A clamp's rear jaw slides on two of these pins. There are two clamps per machine, so we need 160 a year.

The pin stands square on the back of a 10 mm steel frame plate; that back face is zero. The plate has a 16 mm hole. In front of the plate lies a 12 mm jaw with an 11 mm hole on the same axis, countersunk for an M10 screw. That jaw and the pin should hold each other to the frame.

The rear jaw has a bush 80 mm long, lined with PTFE to a 20 mm bore and 28 mm outside. Its front end is 7 mm from zero when shut on normal glass, 27 mm when open, and may come to 2 mm but no nearer. Squeezing puts about 50 N·m of bending on each pin. Workshop air, some dust, no oil.

With no oil and a PTFE liner, the surface decides. The pin is C45, turned and hard-chromed, and 19.9 across to run with 0.1 of play in the 20 bore. Near the frame, where the thread hollows it, bending gives 50,000 / 724 mm³ = 69 MPa.

It stands 110 out from the frame. Fully open, the bush ends at 107, so the rear liner never runs off the pin.

A 26 collar, 2 thick, sits on the frame and does two jobs: it spreads the bending into the plate, and it stops the bush at 2 from the frame. A 16 spigot locates the pin. It is 9 long, 1 short of the plate's front, so the M10 screw clamps jaw, frame and collar together rather than pulling the jaw against the spigot. The blind thread is 20 deep. The free end has a 1 mm chamfer to lead the liner on.

The model, in CadQuery:

```python
"""Guide pin."""

from math import radians, tan
import cadquery as cq

PITCH = {3: 0.5, 4: 0.7, 5: 0.8, 6: 1, 8: 1.25, 10: 1.5, 12: 1.75, 16: 2}
TAP_DRILL = {3: 2.5, 4: 3.3, 5: 4.2, 6: 5, 8: 6.8, 10: 8.5, 12: 10.2, 16: 14.5}
SLIDE = 0.04
FRAME_T = 10
GUIDE_D = 20
GUIDE_L = 110
GUIDE_SPIGOT_D = 16
GUIDE_COLLAR = (26, 2)
GUIDE_THREAD = 20
GUIDE_PLAY = 0.1


def drill_depth(size, depth):
    """A blind thread is drilled three pitches deeper."""
    return depth + round(3 * PITCH[size])


def tapped(size, depth):
    """Cutter for a blind tapped hole that goes down from z = 0."""
    core, deep = TAP_DRILL[size], drill_depth(size, depth)
    return (
        cq.Workplane("XZ")
        .polyline([
            (0, 0),
            (size / 2, 0),
            (size / 2, -depth),
            (core / 2, -depth),
            (core / 2, -deep),
            (0, -deep - core / 2 / tan(radians(59))),
        ])
        .close()
        .revolve(360, (0, 0), (0, 1))
    )


(collar_d, collar_t), spigot, d, foot = GUIDE_COLLAR, GUIDE_SPIGOT_D - SLIDE, GUIDE_D - GUIDE_PLAY, 1 - FRAME_T

collar = cq.Workplane("XY").circle(collar_d / 2).extrude(collar_t).faces(">Z").edges().chamfer(0.5)
guide = (
    cq.Workplane("XY", origin=(0, 0, collar_t))
    .circle(d / 2)
    .extrude(GUIDE_L - collar_t)
    .faces(">Z")
    .edges()
    .chamfer(1)
)
shaft = (
    cq.Workplane("XY", origin=(0, 0, foot))
    .circle(spigot / 2)
    .extrude(-foot)
    .faces("<Z")
    .edges()
    .chamfer(0.5)
    .union(collar)
    .union(guide)
    .cut(tapped(10, GUIDE_THREAD).rotate((0, 0, 0), (1, 0, 0), 180).translate((0, 0, foot)))
)

result = shaft
```
